Between a stator tooth's end and its coil we need an insulating end piece: two a tooth, 24 a motor, 720,000 a year.

Origin: motor axis, on the end face of the stack; the tooth lies along x. The tooth is 6 mm wide between slot ends at x 23.9 and 32.6. For the last 2.5 mm the slot walls are cut back by 0.85, so that you can insulate there flush with the core. Film 0.19 thick then covers core and insulator alike. The stack has a 1.6 mm hole at x 34.8.

The wire is 0.63 mm, wound tight in layers that build 3.5 mm high at the bore end. At the rear of the motor two knurled pins, 1.2 across, stand at (34.1, ±3.2). They carry a board 6 mm above the stack, and the wire's start passes between them.

Stay between radii 22.5 and 37, and within 15° of the tooth's middle. 200 V supply, up to 130 °C, soldering close by.

The wire pulls hard over this piece, and pins are soldered in it, so I mould it in flame-retardant PBT with 30% glass. One shape serves both ends; the front ones simply get no pins.

The wire runs over a saddle 1.2 mm high with rounded edges, so it never bends over the sheets' sharp corners. At the bore a wall 1 mm thick and 5 high holds the layers, which reach 1.2 + 3.5 = 4.7 mm. A second wall, 4.8 high, stands at the yoke.

Skirts 0.8 thick and 2.4 long fill the cut-back slot walls with 0.05 mm play and lie flush with the core. A tapered peg in the stack's hole stops the piece from shifting.

Behind the yoke wall two posts have 1.19 mm holes, 3 deep, for the pins. A 2.8 mm notch between them lets the wire in. The posts end 1.2 mm below the board. The walls taper by 0.5° to leave the mould.

The part in build123d (millimetres):

```python
"""Insulator. Stands on z = 0, the end of the stack. A skirt goes down into each slot, flush with the core and under the liner."""

from build123d import *

DRAFT = 1
LAMINA = 0.5
END_LAYERS, END_STEP = 5, 0.85  # the last sheets at each end are cut back round the slots for the insulator's skirts
TOOTH_W = 6
SHOE_X, YOKE_X = 23.9, 32.6  # the slot's ends, along the tooth
SLOT_R = 0.5
PEG_X, PEG_D, PEG_L = 34.8, 1.5, 1.5
SKIRT_L, SKIRT_PLAY = END_LAYERS * LAMINA - 0.1, 0.05
LINER_T = 0.19
SADDLE_H = 1.2
INNER_WALL = (1, 11.4, 5)  # thick, wide, high
OUTER_WALL = (1.0, 16.8, 4.8)
INSULATOR_R = 36
LEAD_NOTCH = 2.8
PIN_D, PIN_X, PIN_Y, PIN_GRIP = 1.2, 34.1, 3.2, 0.01  # the sunk end is knurled
PIN_SUNK = 3
DOWN = (Align.CENTER, Align.CENTER, Align.MAX)

inner, outer, half = SHOE_X + LINER_T, YOKE_X - LINER_T, TOOTH_W / 2 + LINER_T
with BuildPart() as insulator:
    with BuildSketch(Plane.YZ.offset(inner - 0.3)):  # the saddle that the wire runs over
        SlotOverall(2 * half, 2 * SADDLE_H)
    extrude(amount=outer - inner + 0.6)
    split(bisect_by=Plane.XY)
    with BuildSketch():
        with Locations((inner - INNER_WALL[0] / 2, 0)):
            Rectangle(INNER_WALL[0], INNER_WALL[1])
    extrude(amount=INNER_WALL[2], taper=DRAFT / 2)
    with BuildSketch():  # the wall at the yoke, with a post for each pin
        with Locations((outer + OUTER_WALL[0] / 2, 0)):
            Rectangle(OUTER_WALL[0], OUTER_WALL[1])
        with Locations(((outer + PIN_X + 1.5) / 2, 0)):
            RectangleRounded(PIN_X + 1.5 - outer, 2 * PIN_Y + 3.2, 0.8)
        Rectangle(2 * INSULATOR_R, LEAD_NOTCH, mode=Mode.SUBTRACT)
    extrude(amount=OUTER_WALL[2], taper=DRAFT / 2)
    with BuildSketch():  # the foot on the yoke
        with Locations((outer + 0.1, 0)):
            Rectangle(10, OUTER_WALL[1] - 0.4, align=(Align.MIN, Align.CENTER))
        Circle(INSULATOR_R, mode=Mode.INTERSECT)
    extrude(amount=SADDLE_H)
    with BuildSketch():  # the skirts
        skirt = END_STEP - SKIRT_PLAY
        with Locations(((SHOE_X + YOKE_X) / 2, TOOTH_W / 2 + 10)):
            RectangleRounded(YOKE_X - SHOE_X + 2 * skirt, 20 + 2 * skirt, SLOT_R + skirt)
            RectangleRounded(YOKE_X - SHOE_X, 20, SLOT_R, mode=Mode.SUBTRACT)
        for x, wall in ((SHOE_X, INNER_WALL), (YOKE_X, OUTER_WALL)):
            with Locations((x, wall[1] / 2 + 10)):
                Rectangle(YOKE_X - SHOE_X, 20, mode=Mode.SUBTRACT)
        mirror(about=Plane.XZ)
    extrude(amount=-SKIRT_L)
    with Locations((PEG_X, 0)):
        Cone(PEG_D / 2 - 0.1, PEG_D / 2, PEG_L, align=DOWN)
    with Locations((PIN_X, PIN_Y, OUTER_WALL[2]), (PIN_X, -PIN_Y, OUTER_WALL[2])):
        Hole((PIN_D - PIN_GRIP) / 2, PIN_SUNK)

result = insulator.part
```
